The chain bag of an electric hoist hangs from a steel holder by its mouth. This part forms the mouth and passes the bag's weight to the holder. Heights are measured down from the mouth's top edge.

- Bag wall: 1 mm cloth, 80 × 87 mm inside with 9 mm corners, starting 12 mm down.
- Holder: two steel flanges outside the mouth, inner faces 80 mm apart.
- Rim: two steel bands inside the mouth, 12 mm high, 78 mm across. They leave the middle 44 mm of front and back open.
- M4 screws pass through rim and flanges on both sides, 6 mm down, 41 and 69 mm behind the mouth's front.
- A limit lever, 36 mm wide, reaches in over the middle of the front and dips to 7 mm down there. Just outside the mouth it has a cross arm 63 mm wide, which comes within 1.5 mm of the front as the lever tips.
- Load: 1.75 kg of chain, 17 N.
- The mouth must bend round its corners by hand.
- 4,000 a year.

The mouth is clamped between flat steel parts, so it should be one even layer. A strip of 1 mm polyester fabric, 22 mm wide and about 271 mm long, is laid round inside the line of the wall. Its upper 12 mm fill the clamp between rim and holder, and its lower 10 mm overlap the wall for sewing. The wall itself stays out of the clamp.

The strip does not close into a ring. It leaves 44 mm open at the front, the same as the rim, so the lever has 4 mm to spare on each side. Its cross arm passes only 1.5 mm in front of the strip's two ends. The rim backs them there, but no flange holds them from outside, so a loose end could snag on the arm. Both ends must be glued to the rim at assembly.

Four 4.5 mm holes take the screws. If the clamp slips and the screws alone hold the bag, the front two carry most of it, since the bag's middle lies 87 / 2 = 43.5 mm behind the front. Each of them takes 17 × (69 − 43.5) / (69 − 41) / 2 = 7.7 N, or 7.7 / (4 × 1) = 1.9 N/mm² on the edge of its hole. Outline and holes are laser-cut, which seals the weave, so that neither frays. Fabric also follows the corners without any forming.

The model, in build123d:

```python
"""Bag collar. Webbing, sewn into the bag's mouth; it is open where the limit lever reaches in.
The mouth's top edge lies at z = -88 and its front at y = 39; +y points to the back."""

from math import radians, tan
from build123d import *

CLEAR = {3: 3.4, 4: 4.5, 5: 5.5}
BAG_HALF = 40
BAG_Y = (39, 126)
BAG_TOP = -88
CLOTH = 1
BAG_R, BAG_SEAM = 9, 10
RIM_H = 12
RIM_GAP = 44
BAG_SCREWS = [(y, BAG_TOP - RIM_H / 2) for y in (80, 108)]
CUT = Mode.SUBTRACT


def axial(centre=(0, 0), x=0):
    """A plane through (y, z) = centre, whose normal is +x."""
    return Plane((x, *centre), x_dir=(0, 1, 0), z_dir=(1, 0, 0))


def turned(profile, at=Plane.XY, mode=Mode.ADD):
    """Revolves (radius, height) corners about the normal of one plane or several. A pair of points is an arc through the first; a third number rounds that corner."""
    with BuildSketch() as half:
        with BuildLine():
            here = profile[0][:2]
            for step in [*profile[1:], profile[0]]:
                if isinstance(step[0], tuple):
                    ThreePointArc(here, *step[:2])
                    here = step[1]
                else:
                    Line(here, step[:2])
                    here = step[:2]
        make_face()
        for corner in profile:
            if len(corner) > 2:
                fillet(half.vertices().sort_by_distance(corner[1] if isinstance(corner[0], tuple) else corner[:2])[0], corner[2])
    solid = revolve(Plane.XZ * half.sketch, Axis.Z, mode=Mode.PRIVATE).solid()
    add([solid.moved(plane.location) for plane in (at if isinstance(at, list) else [at])], mode=mode)


def boss(d, start, end, at=Plane.XY, draft=0, mode=Mode.ADD):
    """A round of diameter d at start, which widens toward end by the draft."""
    turned([(0, start), (d / 2, start), (d / 2 + abs(end - start) * tan(radians(draft)), end), (0, end)], at, mode)


def bore(d, start, end, at=Plane.XY, draft=0):
    boss(d, start, end, at, draft, CUT)


def rounded(w, h, r, centre=(0, 0)):
    with BuildSketch() as outline:
        with Locations(centre):
            RectangleRounded(w, h, r)
    return outline.sketch


def bag_plan(less=0):
    """The bag's mouth, drawn in by less."""
    return rounded(2 * (BAG_HALF - less), BAG_Y[1] - BAG_Y[0] - 2 * less, BAG_R - less, (0, sum(BAG_Y) / 2))


with BuildPart() as collar:
    with BuildSketch(Plane.XY.offset(BAG_TOP)):
        add(bag_plan())
        add(bag_plan(CLOTH), mode=CUT)
        with Locations((0, BAG_Y[0])):
            Rectangle(RIM_GAP, BAG_R, mode=CUT)
    extrude(amount=-RIM_H - BAG_SEAM)
    bore(CLEAR[4], -BAG_HALF, BAG_HALF, [axial(at) for at in BAG_SCREWS])

result = collar.part
```
